- Brakes a press's piston near each end of its stroke. It enters a rubber seal in the end cap and shuts the air's main way out, so the rest escapes through a needle valve.
- One sits on each side of the piston, so 6,000 are needed a year.
- Datum: the piston's face when it has landed on the cap.
- Cushion seal: for a 24 mm shaft, its lip's edge 3.5 beyond the datum.
- Room in the cap: 28 across, and 21.5 deep up to the rod's bush.
- Rod: a 13.98 seat carries the sleeve. The rod's shoulder, placed to suit the sleeve's length, bears on its end out to 19.4 diameter and has a small root radius.
- The rods' joint clamps sleeves and piston with 10.4 kN.
- Speed about 200 mm/s; oiled air.

Only a rubber lip slides on the sleeve, so it needs no hard surface. 6061-T6 is light and turns quickly. Outside and bore are cut in one chucking, because a sleeve that ran out would press the lip to one side and leak at the other.

- **Length 14.** Its tip enters the lip 14 − 3.5 = 10.5 mm before the piston lands. The full diameter is in the seal for the last 7.5 mm. At the end of the stroke 7.5 mm remains to the bush.
- **Nose tapered to 22 over 3 mm.** It opens the lip gently and closes the air's way by degrees. A square end would catch the lip at every stroke.
- **Bore 14, with a 0.8 mm lead-in at the nose.** This clears the radius at the rod's shoulder, so the end face sits flat.
- **Bearing.** The ring from 14.9 to 19.4 is 121 mm²: 10,400 N / 121 mm² = 86 MPa, which 6061-T6 bears.

CAD program (build123d, mm):

```python
"""Cushion sleeve."""

import math
from build123d import *

EDGE_BREAK = 0.3
LEAD = 0.8  # length of a lead-in
CUSHION_D = 24
CUSHION_L = 14
CUSHION_NOSE = 1
CUSHION_NOSE_L = 3
PISTON_HOLE = 14
FOOT = (Align.CENTER, Align.CENTER, Align.MIN)
DOWN = (0, 0, -1)


def toward(origin, way, x_way=None):
    """A place whose z points along way."""
    return Plane(origin, x_dir=x_way, z_dir=way).location


def outline(plane, *points):
    with BuildSketch(plane) as sketch:
        with BuildLine():
            Polyline(*points, close=True)
        make_face()
    return sketch.sketch


def turned(*points, mode=Mode.ADD):
    """Revolves a half section of (radius, z) about z."""
    revolve(outline(Plane.XZ, *points), Axis.Z, mode=mode)


def lead_in(d, origin, way, depth):
    """A 30 degree mouth that takes a seal or a bush into a bore."""
    with Locations(toward(origin, way)):
        Cone(d / 2 + depth * math.tan(math.radians(30)), d / 2, depth, align=FOOT, mode=Mode.SUBTRACT)


def rim_at(part, z):
    """The widest round edge at a height."""
    return part.edges().filter_by(GeomType.CIRCLE).filter_by_position(Axis.Z, z - 0.01, z + 0.01).sort_by(SortBy.RADIUS)[-1]


outer, inner = CUSHION_D / 2, PISTON_HOLE / 2
with BuildPart() as part:
    turned((inner, 0), (outer, 0), (outer, CUSHION_L - CUSHION_NOSE_L), (outer - CUSHION_NOSE, CUSHION_L), (inner, CUSHION_L))
    chamfer(rim_at(part, 0), EDGE_BREAK)
    lead_in(PISTON_HOLE, (0, 0, CUSHION_L), DOWN, LEAD)  # clears the radius at the rod's shoulder

result = part.part
```
